Behind the cargo bays of a delivery robot, something must tie the bays' liners, the head deck and the top cap together, and lead a cable trunk upward. This is the right-hand one of a pair.

- Datum: the top of the cargo deck; x from the robot's middle. All parts in front end in one upright plane, 175 mm behind the axis.
- Deck: M4 threads at x 72 and 92, 13 mm behind that plane.
- Liners: bosses for 2.9 mm screws at x 94, 106, 251, 396 and 491 mm up.
- Head deck: a tab with an M4 nut at x 94, 562 mm up.
- Top cap: a tab behind this part, with a 4.5 mm hole at x 94, 596 mm up.
- Cables: a 5 mm trunk at x 70, tied every 100 mm, which turns forward above the head deck.
- Load: door seals push each liner back with 10 N, half of it on this side.
- 1,000 a year.

The liners and the head deck's tab end in one upright plane, and the cap's tab lies just behind it, so a flat strip can reach them all. I laser-cut it from 2 mm galvanised sheet, 44 mm wide and 604 mm high, and bend a foot to the rear for the two deck screws.

The load is small. Taken as a free strip between foot and head deck, 10 N spread over 562 mm bends it with 0.7 N m. Through the tie slots, where 38 mm of width remains, that is 28 MPa. The liners, each screwed on at two heights, stiffen it further.

Five pairs of slots form bridges for cable ties, so the trunk needs no clips. From just below the head deck upward, the inner side is cut away to a 20 mm neck, and the trunk turns forward through that gap.

The cap's screw comes from behind, where no hand reaches a loose nut in front, so a clinch nut is pressed into the strip.

The part in build123d (millimetres):

```python
"""Right spine. A strip up the back that holds both liners, the cable trunk and the top cap.

The origin is on the floor under the robot's axis, 344 mm below the top of the cargo deck; +y points to the rear.
"""

import math
from build123d import *

SIDES = (-1, 1)
UP = (0, 0, 1)
ON_FLOOR = (Align.CENTER, Align.CENTER, Align.MIN)
CUT = Mode.SUBTRACT
CLEAR = {3: 3.4, 4: 4.5, 5: 5.5, 6: 6.6}  # ISO 273 medium clearance holes


def pairs(*points):
    """Each point on the left and on the right."""
    return [(side * point[0], *point[1:]) for point in points for side in SIDES]


CAP_SCREW_Z = 940
BOTTOM_Z = 100
BOTTOM_T = 6
PILLAR_H = 164
TOP_T = 4
SPACER_H = 66
CARGO_T = 4
FLOOR_Z = BOTTOM_Z + BOTTOM_T
TOP_Z = FLOOR_Z + PILLAR_H
TOP_FACE = TOP_Z + TOP_T
CARGO_Z = TOP_FACE + SPACER_H
CARGO_FACE = CARGO_Z + CARGO_T
TIE_BRIDGE = 8
SHEET_T = 2
CLINCH_NUTS = {3: (4.2, 6.3, 1.5), 4: (5.4, 7.9, 2)}  # hole, body across, body high
POST_H = 544
HEAD_Z, HEAD_T = CARGO_FACE + POST_H, 3
HEAD_FACE = HEAD_Z + HEAD_T
LINER_SCREW_X, LINER_SCREW_ZS = 94, ((450, 595), (740, 835))
SPINE_X, SPINE_Y, SPINE_W, SPINE_TIE_X, SPINE_TIE_ZS = 82, 175, 44, 70, range(460, 861, 100)
SPINE_FEET = pairs((SPINE_X - 10, SPINE_Y + 13), (SPINE_X + 10, SPINE_Y + 13))
SPINE_HEAD_SCREW_Z = HEAD_FACE + 15


def along(at, way):
    return Plane(origin=at, z_dir=way).location


def across_y(y):
    """A sketch plane at y, with x to the right and z up."""
    return Plane.XZ.offset(-y)


def across_x(x):
    """A sketch plane at x, with y to the right and z up."""
    return Plane.YZ.offset(x)


def boss(at, way, d, length, taper=0.0, mode=Mode.ADD):
    """A round boss that starts with d and gains taper on its radius for each millimetre."""
    with Locations(along(at, way)):
        if taper:
            Cone(d / 2, d / 2 + taper * length, length, align=ON_FLOOR, mode=mode)
        else:
            Cylinder(d / 2, length, align=ON_FLOOR, mode=mode)


def bore(at, way, d, depth, taper=0.0):
    boss(at, way, d, depth, taper, CUT)


def bent(plane, points, t, width):
    """A strip of sheet with bends of inner radius t, along its middle line, to both sides of the plane."""
    line = [Vector(point) for point in points]
    ways = [(b - a).normalized() for a, b in zip(line, line[1:])]
    normals = [Vector(-way.Y, way.X) for way in ways]
    shifts = [shift * t / 2 for shift in (normals[0], *((a + b) / (1 + a.dot(b)) for a, b in zip(normals, normals[1:])), normals[-1])]
    with BuildSketch(plane) as section:
        Polygon(*[p - s for p, s in zip(line, shifts)], *[p + s for p, s in zip(line, shifts)][::-1], align=None)
        for corner, shift, a, b in zip(line[1:], shifts[1:], ways, ways[1:]):
            inward = shift * math.copysign(1, a.cross(b).Z)
            fillet(section.vertices().sort_by_distance(corner + inward)[0], t)
            fillet(section.vertices().sort_by_distance(corner - inward)[0], 2 * t)
    extrude(section.sketch, amount=width / 2, both=True)


middle, foot = SPINE_Y + SHEET_T / 2, CARGO_FACE + SHEET_T / 2
with BuildPart() as spine:
    bent(across_x(SPINE_X), [(SPINE_Y + 20, foot), (middle, foot), (middle, CAP_SCREW_Z + 8)], SHEET_T, SPINE_W)
    with BuildSketch(across_y(SPINE_Y)):
        with Locations((LINER_SCREW_X - 30, HEAD_Z + 45)):
            RectangleRounded(40, 100, 5)
        with Locations(*[(SPINE_TIE_X + side * TIE_BRIDGE / 2, z) for z in SPINE_TIE_ZS for side in SIDES]):  # bridges for cable ties
            SlotOverall(10, 3, rotation=90)
        with Locations(*[(LINER_SCREW_X, z) for z in (*LINER_SCREW_ZS[0], *LINER_SCREW_ZS[1])]):
            Circle(CLEAR[3] / 2)
        with Locations((LINER_SCREW_X, SPINE_HEAD_SCREW_Z)):
            Circle(CLEAR[4] / 2)
        with Locations((LINER_SCREW_X, CAP_SCREW_Z)):
            Circle(CLINCH_NUTS[4][0] / 2)
    extrude(amount=-SHEET_T, mode=CUT)
    for x, y in SPINE_FEET[1::2]:
        bore((x, y, CARGO_FACE), UP, CLEAR[4], SHEET_T)

result = spine.part
```
